- Carries the turn of a lens's aperture ring inward to the ring that moves the iris. Radii are from the optical axis.
- Iris ring: wall from 13.0 to 15.16 mm radius, with an M1.6 x 0.35 radial hole. A fixed cell lies inside at 12.85 mm and must not be touched.
- Fixed body: wall from 15.2 to 17.5 mm, with a slot 2.5 mm high that the part sweeps along.
- Aperture ring: a fork 2.28 mm wide, starting at 17.54 mm radius. Another ring turns outside it at 20.75 mm.
- It goes in from outside, through the fork, after the rings are in place, and must come out for repair.
- The aperture ring has its own stops, so allow 5 N of iris friction at the fork.
- 6,000 a year, no lubrication.

The part is a screw whose long head is the driving pin. The head is 2.2 mm across, which leaves 0.04 mm each side in the fork and 0.15 mm above and below in the body's slot. At 4.5 mm long it reaches 19.66 mm radius, so about 2.1 mm lies in the fork and the outer ring stays clear.

Below the head the shank is 2 mm long. It ends at 13.16 mm radius, inside the iris ring's wall and 0.3 mm short of the cell. A 1.1 mm neck, 0.5 mm long, lets the head seat fully.

That neck is the weakest section. With 5 N acting 3.9 mm away, bending is about 150 MPa, so I turn it from 23MnB4 steel, harden it to 30 HRC and blacken it. Heading couldn't form the neck, which is thinner than the thread below it. A 0.4 mm screwdriver slot in the outer end lets it be fitted and removed through the fork.

The part in OpenSCAD (millimetres):

```openscad
// Drive screw. The origin is the head's seat, 15.16 mm from the optical axis; z points outward.

$fn = 96;

EDGE = 0.2; // chamfer
SCREW_D = 1.6;
HEAD_D = 2.5;
HEAD_H = 0.9;
SLOT_W = 0.4;
DRIVE_SCREW_L = 2;
DRIVE_HEAD_D = 2.2;
DRIVE_HEAD_L = 4.5;
DRIVE_NECK_D = 1.1;
DRIVE_NECK_L = 0.5;

r = DRIVE_HEAD_D / 2;

module screw() {
    rotate_extrude()
        polygon([
            [0, -DRIVE_SCREW_L],
            [SCREW_D / 2 - EDGE, -DRIVE_SCREW_L],
            [SCREW_D / 2, -DRIVE_SCREW_L + EDGE],
            [SCREW_D / 2, -DRIVE_NECK_L],
            [DRIVE_NECK_D / 2, -DRIVE_NECK_L],
            [DRIVE_NECK_D / 2, 0],
            [r, 0],
            [r, DRIVE_HEAD_L - EDGE],
            [r - EDGE, DRIVE_HEAD_L],
            [0, DRIVE_HEAD_L],
        ]);
}

module slot() {
    translate([0, 0, DRIVE_HEAD_L])
        cube([HEAD_D, SLOT_W, HEAD_H], center = true);
}

difference() {
    screw();
    slot();
}
```
